- Closes the underside of a valve's pressure regulator and takes its drain screw. Heights are from the regulator housing's lower face, up positive.
- Housing: 35.6 mm seal bore to 2, M35 x 1 thread to 6.7; 39 mm across flats. O-ring 33 x 1.5.
- Clamp ring, 30 to 33.9 mm: must be held up with its foot at 5.5.
- Diaphragm plate: its 18 to 22 mm foot rests on the closure at 3 when the regulator is open. Reverse pressure lays the rubber fold round it on the closure too.
- Sleeve: 12.5 mm bore, lower end at 4.2.
- Drain screw: M6, 8.5 mm long, head 9 x 2.3 mm, O-ring 4 x 1.5. Its head mustn't stick out below.
- 25 bar, proof 37.5 bar, water with glycol up to 120 °C.
- Room below the housing: 7 mm.
- It must come off for service.
- The forging tools open along one line and have no side punches.
- 50,000 a year.

At proof pressure this lid is pushed out with 3.75 x 995 mm² = 3.7 kN, so it screws in on the full M35 x 1 thread. Its 39 mm flange, 3 mm thick with 37 mm flats, seats on the housing. The relief behind the thread doubles as the O-ring groove.

With 7 mm below the housing it can't come off in place. It has to drop 8 mm before the hub is out of the housing, and with the 3 mm flange that takes 11 mm, 4 mm more than there is. Keeping 11 mm free wouldn't do either, as the regulator's spring pushes the sleeve down after the lid and holds it on the hub. The valve must come out of the pipe, by its union nuts, before this lid is unscrewed.

It is hot forged in CW617N. Dish, floor and hub all draw along the axis, as the tools require, and turning finishes threads and seats.

The top rim stands 5.5 mm above the flange and holds the clamp ring at its height. Inside it the floor lies at 3 mm, where the plate's foot stops. Its corners have 2 mm radii, so the rubber fold meets no sharp inner corner.

A 2.5 mm dish underneath hides the 2.3 mm screw head and leaves a 3.5 mm floor. That floor bends under pressure and has to be proved at 37.5 bar. It is too thin for the drain thread, so a hub rises 5 mm from it, the last 3.8 mm inside the sleeve's bore. The price is a little water left behind when draining.

The part in CadQuery (millimetres):

```python
"""Bottom closure. Heights are from its own lower face, 3 mm below the regulator housing's."""

import cadquery as cq

BOWL_M = (35, 1)
SCREW_M = (6, 1)
RUN_OUT = 1.5
LEAD_IN = 0.7
SEAL_W = 2
SEAL_DEPTH = 1.2
SEAL_STEP = 0.6
HOUSING_Z = 3
CLOSURE_D = 39
CLOSURE_AF = 37
CLOSURE_H, DISH_D, DISH_H, SUMP_Z, HUB_D, HUB_Z, FORGED_R = 8.5, 29, 2.5, 6, 10, 11, 2


def section(outline):
    """The half section of a turned shape, in the XZ plane."""
    return cq.Workplane("XZ").polyline([(d / 2, z) for d, z in outline]).close()


def turn(outline):
    """A solid of revolution about Z; its ends are flat."""
    ends = [(0, outline[-1][1]), (0, outline[0][1])]
    return section(outline + ends).revolve(360, (0, 0, 0), (0, 1, 0))


def groove(mouth, root, z, width):
    return cq.Workplane("XY", origin=(0, 0, z)).circle(mouth / 2 + 1).circle(root / 2).extrude(width)


def flats(across, z, height):
    """Six spanner flats, one of them facing -Y."""
    return (
        cq.Workplane("XY", origin=(0, 0, z))
        .polarArray(across / 2, 30, 360, 6)
        .box(5, across, height, centered=(False, True, False))
    )


def minor(thread):
    return thread[0] - thread[1]


def tip(thread, z, way):
    """The chamfered start of an outside thread; way leads along it."""
    return [(thread[0] - 2 * LEAD_IN, z), (thread[0], z + way * LEAD_IN)]


def seal_bore(thread):
    return thread[0] + SEAL_STEP


def seal_groove(thread, z):
    """The relief behind a plug's thread, which also carries its O-ring."""
    return thread[0], seal_bore(thread) - 2 * SEAL_DEPTH, z, SEAL_W


def socket(thread, mouth, depth, way):
    """The hole for such a plug: lead-in, seal bore, thread and run-out."""
    d, bore = thread[0], seal_bore(thread)
    steps = [
        (bore + 0.6, 0),
        (bore, 0.4),
        (bore, SEAL_W),
        (d, SEAL_W),
        (d, depth - RUN_OUT),
        (minor(thread), depth - RUN_OUT),
        (minor(thread), depth),
    ]
    return [(d, mouth + way * z) for d, z in steps]


CLOSURE_FLANGE = [(CLOSURE_D - 0.6, 0), (CLOSURE_D, 0.3), (CLOSURE_D, HOUSING_Z)]
CLOSURE_TOP = [*tip(BOWL_M, CLOSURE_H, -1), (BOWL_M[0], HOUSING_Z)]
CLOSURE_DISH = [(DISH_D + 2, 0), (DISH_D - 3, DISH_H)]
CLOSURE_SUMP = [(HUB_D - 1, HUB_Z), (HUB_D + 1, SUMP_Z), (DISH_D - 2, SUMP_Z), (DISH_D, CLOSURE_H)]

closure = (
    turn(CLOSURE_FLANGE + CLOSURE_TOP[::-1] + CLOSURE_SUMP[::-1])
    .cut(turn(CLOSURE_DISH))
    .edges()
    .filter(lambda edge: any(abs(edge.Center().z - z) < 1e-4 for z in (SUMP_Z, DISH_H)))
    .fillet(FORGED_R)
    .cut(groove(*seal_groove(BOWL_M, HOUSING_Z)))
    .cut(turn(socket(SCREW_M, DISH_H, HUB_Z - DISH_H + RUN_OUT, 1)))
    .cut(flats(CLOSURE_AF, 0, HOUSING_Z))
)

result = closure
```
